- Two of these hold down a 14.5 kg battery in a mobile robot.
- The battery is 232 mm wide. It stands between two decks, and its top is 78 mm above theirs.
- Each deck has an M5 thread for the strap, 134 mm from the battery's middle plane.
- Foam tape, 25 mm wide and 6 mm thick, lies between strap and battery. It works best when squeezed by about a third.
- On rough floors the battery may lift with a net 140 N, shared by both.
- The battery must come out upward for service.
- 3,000 a year, in dry rooms.

The strap bridges the battery and lands on both decks, which makes it a hat shape. It is cut from 2 mm mild steel by laser, bent four times and zinc plated.

Inside it is 233 mm wide, so it slips over the battery with 0.5 mm at each side and also steadies it. The underside of its top is 82 mm above the decks, 4 mm over the battery. That squeezes the foam from 6 to 4 mm and stops rattling without careful tightening.

The width of 26 mm just covers the foam. With 70 N spread over the span, the top sees 70 × 233/8 = 2,040 N mm, or about 118 MPa, half the steel's yield. Each foot has one 5.5 mm hole, so two screws free a strap and the battery can be lifted straight out.

The part in build123d (millimetres):

```python
"""Battery strap. Z counts from the floor under the robot; the strap's feet stand on the decks, at DECK_Z."""

from build123d import *

HEIGHT = 275
CLEARANCE = 25
SIDES = (-1, 1)
BASE_T = 8
BASE_Z = CLEARANCE + BASE_T
DECK_Z = 129
BATTERY = (232, 200, 172)
BATTERY_TRAY_T = 2
STRAP_T = 2
STRAP_X = 134
BATTERY_TOP = BASE_Z + BATTERY_TRAY_T + BATTERY[2]
FOAM_GAP = 4
CUT = Mode.SUBTRACT
CLEAR = {3: 3.4, 4: 4.5, 5: 5.5, 6: 6.6, 8: 9}


def grid(dx, dy, about=(0, 0)):
    """Four points dx by dy apart, or two if one of the sizes is nought."""
    return sorted({(about[0] + sx * dx / 2, about[1] + sy * dy / 2) for sx in SIDES for sy in SIDES})


def both_ways(half):
    """A symmetric outline from its right half."""
    return [*half, *((-x, y) for x, y in half[::-1])]


def rods(points, d, z0, z1, plane=Plane.XY):
    """Plain cylinders: pins to add or holes to cut."""
    return [plane * Solid.make_cylinder(d / 2, abs(z1 - z0), Plane((x, y, min(z0, z1)))) for x, y in points]


def bent(path, t, width, plane=Plane.YZ):
    """A strip folded at right angles along its middle line, with an inside radius of one thickness."""
    with BuildPart() as strip:
        with BuildSketch(plane):
            with BuildLine():
                FilletPolyline(*path, radius=1.5 * t)
            trace(line_width=t)
        extrude(amount=width / 2, both=True)
    return strip.part


def hat_path(span, low, high, foot, t):
    """The middle line of a hat section that is span wide inside, stands on low and has its top at high."""
    return both_ways([(span / 2 + foot, low + t / 2), (span / 2 + t / 2, low + t / 2), (span / 2 + t / 2, high - t / 2)])[::-1]


STRAP_PATH = hat_path(BATTERY[0] + 1, DECK_Z, BATTERY_TOP + FOAM_GAP + STRAP_T, 26, STRAP_T)

with BuildPart() as strap:
    add(bent(STRAP_PATH, STRAP_T, 26, Plane.XZ))
    add(rods(grid(2 * STRAP_X, 0), CLEAR[5], 0, HEIGHT), mode=CUT)

result = strap.part
```
